Leads from a servo motor's winding must pass a brake 32 mm across, inside a housing with a 44.4 mm bore, and end in a plug socket held firmly enough to push and pull a plug at up to 50 N. This part does that, standing on a ring-shaped board 1.6 mm thick that has two 1.7 mm holes, 10.4 mm apart, with their midpoint at radius 17.4 mm. The socket's tail starts 29.2 mm above the board and its body 34.2 mm; the tail is 10 mm wide and 3.4 mm thick, with its inner face at radius 18 mm and a notch 1.7 mm wide and 0.6 mm deep in the middle of each side. Up to three 1.4 mm leads leave it 3 mm apart and reach board pads 4.9 mm apart, and a winding wire is soldered to the board at radius 17 mm, under the middle of the part; in another position thinner leads go down through a 5 mm hole under the part. The foot is potted in epoxy near a 140 °C winding. Two per motor, 8,000 a year.

The room between brake and bore is 6.2 mm, and the part must stay stiff when hot. I mould it in PPS-GF40 as a flat channel 12.4 mm wide and 3.5 mm high, with a 1.2 mm floor toward the brake. Square walls would drag in the mould, so all have 0.5° of draft, both ways from a parting line level with the floor's upper face. This opens the grooves and the fork by 0.02 mm a side at the top.

Three grooves, 1.5 mm wide and 3 mm apart, hold the leads. The side walls stop 8 mm above the board, so the leads can fan out to their pads. An arch in the foot, 7.6 mm wide and 1.5 mm high, leaves room for the soldered winding wire and lets leads through to the hole below.

Two square pegs, 1.1 x 1.2 mm, fit the round holes at their corners and place the foot. Their 0.1 mm of play would let the top lean 2 mm, more than the 0.8 mm gap to the brake, so the potting mandrel must hold the socket in place until the resin sets.

At the top the channel becomes a fork round the socket's tail. A lug on each side enters the tail's notch and takes the plug's force: 25 N on 3.6 mm² is 7 MPa. The fork and the grooves are open on the side away from the brake, so the tail and the leads are bonded in with epoxy.

CAD program (CadQuery, mm):

```python
"""Lead carrier."""

import math
import cadquery as cq

FLANGE_L = 9
HOUSING_L = 94
MIDDLE_L = 26.7
HOUSING_AT = FLANGE_L                                # stations behind the mounting face
MIDDLE_AT = HOUSING_AT + HOUSING_L
REAR_AT = MIDDLE_AT + MIDDLE_L
DRAFT = 0.5                                          # both ways from the floor's upper face, where the mould parts
SPIGOT_L = 4.5
RECESS_L = SPIGOT_L + 0.1
BULKHEAD_T = 6
FLOOR_Z = RECESS_L + BULKHEAD_T
LAMINATION_T = 0.5
LAMINATIONS = 102
STATOR_AT = 32
STACK_L = LAMINATION_T * LAMINATIONS
FENCE_H = 10.5
BOARD_T = 1.6
BOARD_AT = STATOR_AT + STACK_L + FENCE_H
SOCKET_MOUTH = REAR_AT + FLOOR_Z - 1
SOCKET_L = 15
SOCKET_END = 2
SOCKET_TAIL = 5
PLUG_PLAY = 0.05
POLE_PITCH = 3
SOCKET_W = 2 * (POLE_PITCH + SOCKET_END)
CARRIER_AT = BOARD_AT + BOARD_T
CARRIER_L = SOCKET_MOUTH - SOCKET_L - CARRIER_AT     # up to the socket's tail
CARRIER_W, CARRIER_H, CARRIER_FLOOR, WIRE_GROOVE, FAN_L, ARCH_H, ARCH_W = 12.4, 3.5, 1.2, 1.5, 8, 1.5, 7.6
FOOT_PEG_W, FOOT_PEG_Y, LOCK_W, LOCK_H = 1.1, 5.2, 1.6, 0.6


def make_lead_carrier():
    """A stiff channel along X that stands on the ring-shaped board, whose face is x = 0. Its floor, at z = 0, faces the brake; its fork holds a socket."""
    parting = cq.Workplane("XY", origin=(0, 0, CARRIER_FLOOR))
    end = CARRIER_L + SOCKET_TAIL

    # floor, with the arch between its feet
    floor = parting.rect(end, CARRIER_W, centered=(False, True)).extrude(-CARRIER_FLOOR, taper=DRAFT)
    pegs = (
        parting.pushPoints([(0, FOOT_PEG_Y), (0, -FOOT_PEG_Y)])
        .rect(2 * BOARD_T, FOOT_PEG_W)
        .extrude(-CARRIER_FLOOR, taper=DRAFT)
    )
    flare = CARRIER_FLOOR * math.tan(math.radians(DRAFT))
    arch = (
        cq.Workplane("XY")
        .rect(2 * (ARCH_H + flare), ARCH_W + 2 * flare)
        .extrude(CARRIER_FLOOR, taper=DRAFT)
    )

    # ribs between the wire grooves
    socket_x = CARRIER_L - PLUG_PLAY
    rib_x = (ARCH_H + socket_x) / 2
    ribs = (
        parting.pushPoints([(rib_x, POLE_PITCH / 2), (rib_x, -POLE_PITCH / 2)])
        .rect(socket_x - ARCH_H, POLE_PITCH - WIRE_GROOVE)
        .extrude(CARRIER_H - CARRIER_FLOOR, taper=DRAFT)
    )

    # side walls, which end in the fork with its locks
    groove_y = POLE_PITCH + WIRE_GROOVE / 2
    socket_y = SOCKET_W / 2 + PLUG_PLAY
    lock_x = CARRIER_L + SOCKET_TAIL / 2
    wall = (
        parting.polyline([
            (FAN_L, groove_y),
            (socket_x, groove_y),
            (socket_x, socket_y),
            (lock_x - LOCK_W / 2, socket_y),
            (lock_x - LOCK_W / 2, socket_y - LOCK_H),
            (lock_x + LOCK_W / 2, socket_y - LOCK_H),
            (lock_x + LOCK_W / 2, socket_y),
            (end, socket_y),
            (end, CARRIER_W / 2),
            (FAN_L, CARRIER_W / 2),
        ])
        .close()
        .extrude(CARRIER_H - CARRIER_FLOOR, taper=DRAFT)
    )

    return floor.cut(arch).union(pegs).union(ribs).union(wall).union(wall.mirror("XZ"))


result = make_lead_carrier()
```
